- Body of a robot gripper with two sliding fingers; grip 170 N, payload 98 N, 162 mm ahead.
- Datum: the mounting flange's face, on the tool's axis.
- Flange: 36 mm spigot, 2 mm long; four M4 threads on a 60 mm circle at 45°.
- Two 8 mm guide rods, 233.5 mm long, upright, 27 mm ahead, 18 mm either side.
- Between them a lead screw, nuts already on, in 13 × 5 mm bearings with inner faces 111.85 mm from the axis.
- Finger carriages: 56 mm wide, from 13 mm ahead, travelling to 108.9 mm up and down.
- Each end: a plate on four 2.9 mm screws, 10 and 40 mm ahead, 31 mm aside.
- Left side: cameras and sensor, 2.9 mm screws 6.5 and 40.5 mm ahead at heights 0 and ±32, 23.5 mm ahead at ±113.
- Back: motor driver, two M3 screws 46 mm apart, centred 78 mm up.
- Sand, sun. One a year.

Rods, screw, flange and cameras all meet here, so one printed ASA trough replaces a stack of plates. It is printed solid, on its back.

The carriages set the inside: 58 mm wide and 110 mm to each end wall, which is 1.1 mm beyond their travel. The end walls are 7 mm thick, the back 6 mm and the sides 7 mm. An inside of 109 mm would leave only 0.1 mm, which is too little: a print of this length can come out some 0.3 mm short at each end, and the carriages would then strike the end walls before they are fully open. At 110 mm such a print still leaves them 0.8 mm.

The screw cannot be threaded in with its nuts on. So each end wall has a 9 mm slot, open to the front, and the screw drops in sideways. The bearings then slide on from outside into 13.2 mm pockets. A printed seat holds no press fit, so they are bedded in epoxy. The rods push in through 8.15 mm holes. The bearings reach out to 116.85 mm and the rods to 116.75 mm, so on a print drawn to 117 mm that comes out 0.3 mm short, with its ends at 116.7 mm, the end plates would not lie flat. Each end is therefore printed 0.5 mm longer, to 117.5 mm, and filed back to 117 mm from the axis. The floors of the bearing pockets are at 111.6 mm.

The payload pulls at the flange with 98 × 0.162 = 16 N m. Over the screws' 42 mm of height that is about 190 N each, which the 6 mm back carries under their heads.

Windows in the side walls save mass and leave solid plastic at the camera screws. The driver's screws get heat-set inserts.

The part in FreeCAD (millimetres), as it is printed, before its ends are filed:

```python
"""Gripper frame."""

import math
import FreeCAD as App
import Part
from FreeCAD import Vector

DRIVER_SPAN = 46
TOOL_PCD = 60
FRAME_X, FRAME_TO, FRAME_W, FRAME_IN, FRAME_OUT = 153, 200, 72, 110, 117
FILING = 0.5  # printed on at each end, and filed back to FRAME_OUT so that the end plates lie flat
SCREW_X = 180
ROD_Y = 18
END_SCREWS = [(x, y) for x in (163, 193) for y in (-31, 31)]
TOWER_X = 176.5
TOWER_SCREWS = [(-17, 32), (17, 32), (0, 113)]
PROBE_SCREWS = [(159.5, 0), (193.5, 0)]
TOOL_DRIVER_Z = 78
CLEAR = {3: 3.4, 4: 4.5, 5: 5.5, 6: 6.6, 8: 9, 10: 11}
PILOT = 2.3  # for tapping screws 2.9 in printed pieces
ALONG_Z = App.Placement()
ALONG_X = App.Placement(Vector(), App.Rotation(Vector(1, 1, 1), 120))  # sketch in y and z
ALONG_Y = App.Placement(Vector(), App.Rotation(Vector(1, 0, 0), 90))  # sketch in x and z; it rises toward -y


def polar(r, angle):
    return r * math.cos(math.radians(angle)), r * math.sin(math.radians(angle))


def circle_of(count, pcd, start=0):
    return [polar(pcd / 2, start + 360 * k / count) for k in range(count)]


def pair(span, at=(0, 0)):
    return [(at[0] - span / 2, at[1]), (at[0] + span / 2, at[1])]


def outline(corners):
    """A face through corners (x, y), each rounded if it has a radius as its third number."""
    if sum(a[0] * b[1] - b[0] * a[1] for a, b in zip(corners, corners[1:] + corners[:1])) < 0:
        corners = corners[::-1]
    points, turns, edges = [Vector(c[0], c[1], 0) for c in corners], [], []
    for k, (corner, p) in enumerate(zip(corners, points)):
        a, b = (points[k - 1] - p).normalize(), (points[(k + 1) % len(points)] - p).normalize()
        r, half = corner[2] if len(corner) > 2 else 0, a.getAngle(b) / 2
        turns.append((p + a * (r / math.tan(half)), p + (a + b).normalize() * (r / math.sin(half) - r), p + b * (r / math.tan(half))) if r else (p,))
    for turn, after in zip(turns, turns[1:] + turns[:1]):
        if len(turn) == 3:
            edges.append(Part.Arc(*turn).toShape())
        if (after[0] - turn[-1]).Length > 1e-6:
            edges.append(Part.LineSegment(turn[-1], after[0]).toShape())
    return Part.Face(Part.Wire(edges))


def rect(x0, y0, x1, y1, r=0):
    return outline([(x0, y0, r), (x1, y0, r), (x1, y1, r), (x0, y1, r)])


def centred(w, h, r=0, at=(0, 0)):
    return rect(at[0] - w / 2, at[1] - h / 2, at[0] + w / 2, at[1] + h / 2, r)


def disc(d, at=(0, 0)):
    return Part.Face(Part.Wire(Part.makeCircle(d / 2, Vector(at[0], at[1], 0))))


def discs(d, points):
    return [disc(d, p) for p in points]


def pad(face, z0, z1, plane=ALONG_Z):
    """Extrudes a sketch from z0 to z1 above its plane."""
    solid = face.translated(Vector(0, 0, min(z0, z1))).extrude(Vector(0, 0, abs(z1 - z0)))
    return solid.transformed(plane.toMatrix())


def pocket(part, faces, z0, z1, plane=ALONG_Z):
    return part.cut([pad(f, z0, z1, plane) for f in faces])


def holes(part, d, points, z0, z1, plane=ALONG_Z):
    return pocket(part, discs(d, points), z0, z1, plane)


TOWER_HOLES = [(TOWER_X + x, side * z) for side in (-1, 1) for x, z in TOWER_SCREWS]
TOOL_DRIVER_SCREWS = [(0, TOOL_DRIVER_Z + z) for z, _ in pair(DRIVER_SPAN)]


def make_gripper_frame():
    """An open trough; its end walls hold the guide rods and the lead screw's bearings.
    x runs ahead along the tool's axis, and is 153 at the flange's face; y is to the left and z up."""
    half, back = FRAME_W / 2, FRAME_X + 6
    lights = [outline([(166, z0, 3), (187, z0 + 4, 3), (187, z1 - 4, 3), (166, z1, 3)]) for z0, z1 in ((-102, -72), (-66, -40), (-24, 24), (40, 66), (72, 102))]
    part = pad(centred(FRAME_W, 2 * (FRAME_OUT + FILING), 2), FRAME_X, FRAME_TO, ALONG_X)
    part = pocket(part, [centred(FRAME_W - 14, 2 * FRAME_IN)], back, FRAME_TO, ALONG_X)
    part = pocket(part, lights, -half, half, ALONG_Y)
    part = pocket(part, [disc(36.3), rect(-22, -100, 22, -40, 6)], FRAME_X, back, ALONG_X)
    part = holes(part, CLEAR[4], circle_of(4, TOOL_PCD, 45), FRAME_X, back, ALONG_X)
    part = holes(part, 4, TOOL_DRIVER_SCREWS, FRAME_X, back, ALONG_X)
    part = holes(part, PILOT, TOWER_HOLES + PROBE_SCREWS, -half, 10 - half, ALONG_Y)
    for side in (-1, 1):
        inner, outer, end = side * FRAME_IN, side * FRAME_OUT, side * (FRAME_OUT + FILING)
        part = pocket(part, discs(8.15, [(SCREW_X, -ROD_Y), (SCREW_X, ROD_Y)]) + [rect(SCREW_X - 4.5, -4.5, FRAME_TO + 5, 4.5, 4)], inner, end)
        part = holes(part, 13.2, [(SCREW_X, 0)], outer - side * 5.4, end)
        part = holes(part, PILOT, END_SCREWS, outer - side * 12, end)
    return part.removeSplitter()


result = make_gripper_frame()
Part.show(result)
```
